A folding pocket knife has a plate on each side of its blade and back spring. This is the lower plate. Sizes are in mm from the front corner on the blade's side, x to the butt, y to the back.

- Takes wires of 3.0 at (4.5, 6.3), the pivot; 2.4 at (60, 17.4) and (86, 16.4), the spring's pins; 1.6 at (40.5, 10.6), the cover's pin, which must not stand into the blade's slot.
- Back flush with the spring: through (0, 14.3), (30, 16.9), (60, 20.5), (81, 21.4), then radius 10.5 about (81, 10.9).
- Covers the shut blade's point, at (81.5, 1.6), by at least 1. The thumb needs y below −2 free.
- Outside, carries a metal cover up to x = 31.5, joined with no visible fastener, and a wooden one behind.
- Tang rubs on the inner face. The pin at x = 60 loads it with 405 N.
- At most 1 thick; sweat and damp; 300 a year.

The tang needs a smooth running face, and the front cover needs a surface that takes soft solder. Half-hard brass C260 gives both. In 0.8 mm sheet the spring's pin bears with 405 / (2.4 × 0.8) = 210 MPa, which is why I don't use annealed sheet.

The outline is laser cut oversize and milled to line once the metal cover is soldered on. The back and butt follow the spring. The blade's side is a shallow hollow, 2.1 mm deep at x = 45, which bares more of the blade for the thumb. It comes back to y = 0.4 at the butt, so the point lies 1.2 mm inside.

All four holes are 0.05 mm over their wires: 3.05, 2.45 twice, and 1.65 mm. The small one also has a sink in the inner face, 2.2 mm wide and 0.275 mm deep, so that the cover's pin can be headed there and dressed flush.

The part in CadQuery (millimetres):

```python
"""Lower liner."""

import math
import cadquery as cq

BUTT_X, BUTT_Y, BUTT_R = 81, 10.9, 10.5
FRONT_W, CORNER_R = 14.3, 0.5
EDGE_SIDE = [(0, 0), (20, 1.2), (45, 2.1), (63, 1.4), (BUTT_X, BUTT_Y - BUTT_R)]
BACK = [(0, FRONT_W), (30, 16.9), (60, 20.5), (BUTT_X, BUTT_Y + BUTT_R)]
LINER_T = 0.8


class Pin:
    def __init__(self, at, d, hole, head):
        self.at, self.d, self.hole, self.head = at, d, hole, head


FIT = 0.05  # of the drawn wire in every metal piece
PIVOT = Pin((4.5, 6.3), 3, 3 + FIT, 4.2)  # bears 730 N under a cut of 100 N; polished into the bolsters
CENTRE = Pin((60, 17.4), 2.4, 2.5, 3.2)
REAR = Pin((86, 16.4), 2.4, 2.5, 3.2)
SCALE_PIN = Pin((40.5, 10.6), 1.6, 1.7, 2.2)


def direction(start, end):
    return (cq.Vector(end) - cq.Vector(start)).normalized()


def corner_ends(corner, along, front):
    """Where a front corner's rounding meets the long edge and the front."""
    a, b = direction(corner, along), direction(corner, front)
    t = CORNER_R / math.tan(a.getAngle(b) / 2)
    return [(corner[0] + t * v.x, corner[1] + t * v.y) for v in (a, b)]


edge_start, front_low = corner_ends(EDGE_SIDE[0], EDGE_SIDE[1], BACK[0])
back_start, front_high = corner_ends(BACK[0], BACK[1], EDGE_SIDE[0])

# The long edges of the handle are tangent to the butt.
liner = (
    cq.Workplane("XY")
    .spline(
        [edge_start] + EDGE_SIDE[1:],
        tangents=[direction(EDGE_SIDE[0], EDGE_SIDE[1]), cq.Vector(1, 0)],
        scale=False,
    )
    .threePointArc((BUTT_X + BUTT_R, BUTT_Y), BACK[-1])
    .spline(
        [BACK[2], BACK[1], back_start],
        tangents=[cq.Vector(-1, 0), direction(BACK[1], BACK[0])],
        scale=False,
        includeCurrent=True,
    )
    .tangentArcPoint(front_high, relative=False)
    .lineTo(*front_low)
    .tangentArcPoint(edge_start, relative=False)
    .close()
    .extrude(-LINER_T)
)
for pin in (PIVOT, CENTRE, REAR):
    liner = liner.pushPoints([pin.at]).hole(pin.d + FIT)

# A scale pin's second head, sunk in the liner's inner face.
liner = liner.pushPoints([SCALE_PIN.at]).cskHole(SCALE_PIN.d + FIT, SCALE_PIN.head, 90)

result = liner
```
